- Links the roll motor of a drone's camera gimbal to its pitch motor.
- Datum: a point on the pitch axis, which runs along x; y to the rear. The roll axis runs along y, through x = -8 mm.
- Roll motor: its turning face lies at y = 33.5 mm and looks forward, with four M3 threads on a 16 mm circle, at 45°.
- Pitch motor: its base lies at x = -37 mm and looks away from the camera, with M3 threads on crossed 16 and 19 mm circles, at 45°. Its lead leaves at the top of its rim, and its centre is hollow.
- The camera group tilts 30° up and 90° down, within 30 mm of the pitch axis. Where it passes the roll motor's screws it keeps within 28 mm.
- Cameras of 75 to 200 g are used, which moves the centre of mass up to 7 mm along x. This must be trimmed with the camera on.
- Load: 0.26 kg at 3 g, centred no further out than x = 9 mm.
- 200 a year.

Two faces at right angles, one for each motor, make an L. One bend in laser-cut sheet gives it, with no second arm, as the pitch motor's own bearings carry the camera.

I use 5052, which bends without cracking, 2.5 mm thick with a 3 mm inside radius. The load is 7.7 N. Acting fore and aft, 46 mm from the side arm, it makes 350 N mm. Beside its holes the side arm still has 19 mm of width, or 20 mm³, so the stress is 18 MPa.

The rear arm's front face lies at y = 31 mm, just clear of the swinging camera. The hexagon heads of its M3 screws stand 2 mm further forward, at y = 29 mm, and there the camera group still passes with 1 mm to spare. Instead of four holes it has two slots, 27 x 3.4 mm, centred on the roll axis. The yoke can shift 6 mm each way, which takes up nearly all of the 7 mm, and the roll motor holds the rest.

The side arm has four plain holes and a 7 mm hole over the motor's hollow centre, for a motor whose lead leaves there. The present one's lead passes over the arm's edge. Both ends are round, at 13 mm radius.

The part in CadQuery (millimetres):

```python
"""Gimbal yoke."""

import math
import cadquery as cq

M3_CLEAR = 3.4
ROLL_X = -8  # the roll axis, on the aircraft's centre line, runs through the centre of mass of camera and pitch motor
GM_H = 14
GM_BASE_BOLTS = (16, 19)
GM_ROTOR_PCD = 16
GM_CABLE_HOLE = 7
CAMERA_X = -20
CRADLE_WALL = 3
CRADLE_X = CAMERA_X - CRADLE_WALL
YOKE_T, YOKE_BEND, YOKE_W, YOKE_REACH, YOKE_END, YOKE_SLOT = 2.5, 3, 26, 31, 3, 27
YOKE_X = CRADLE_X - GM_H


def turned(point, angle):
    c, s = math.cos(math.radians(angle)), math.sin(math.radians(angle))
    return (point[0] * c - point[1] * s, point[0] * s + point[1] * c)


def cross(a, b, angle=0):
    return [turned(p, angle) for p in ((a / 2, 0), (0, b / 2), (-a / 2, 0), (0, -b / 2))]


GM_BASE_SCREWS = cross(*GM_BASE_BOLTS, 45)
GM_ROTOR_SCREWS = cross(GM_ROTOR_PCD, GM_ROTOR_PCD, 45)

yoke = (
    cq.Workplane("XY")
    .polyline([(YOKE_X, -YOKE_W), (YOKE_X, YOKE_REACH), (YOKE_W, YOKE_REACH), (YOKE_W, YOKE_REACH + YOKE_T),
               (YOKE_X - YOKE_T, YOKE_REACH + YOKE_T), (YOKE_X - YOKE_T, -YOKE_W)])
    .close()
    .extrude(YOKE_W, both=True)
    .edges(cq.selectors.NearestToPointSelector((YOKE_X, YOKE_REACH, 0)))
    .fillet(YOKE_BEND)
    .edges(cq.selectors.NearestToPointSelector((YOKE_X - YOKE_T, YOKE_REACH + YOKE_T, 0)))
    .fillet(YOKE_BEND + YOKE_T)
)
yoke = yoke.intersect(
    cq.Workplane("YZ")
    .center(YOKE_REACH, 0)
    .slot2D(2 * YOKE_REACH + YOKE_W, YOKE_W)
    .extrude(-2 * YOKE_X, both=True)
)
yoke = yoke.intersect(
    cq.Workplane("XZ")
    .center(YOKE_X, 0)
    .slot2D(2 * (YOKE_END - YOKE_X) + YOKE_W, YOKE_W)
    .extrude(2 * YOKE_REACH, both=True)
)
yoke = yoke.cut(
    cq.Workplane("YZ", origin=(YOKE_X, 0, 0))
    .circle(GM_CABLE_HOLE / 2)
    .pushPoints(GM_BASE_SCREWS)
    .circle(M3_CLEAR / 2)
    .extrude(-YOKE_T)
)
yoke = yoke.cut(
    cq.Workplane("XZ", origin=(ROLL_X, YOKE_REACH, 0))
    .rarray(1, 2 * GM_ROTOR_SCREWS[0][1], 1, 2)
    .slot2D(YOKE_SLOT, M3_CLEAR)  # roll balance, 6 mm each way
    .extrude(-YOKE_T)
)

result = yoke
```
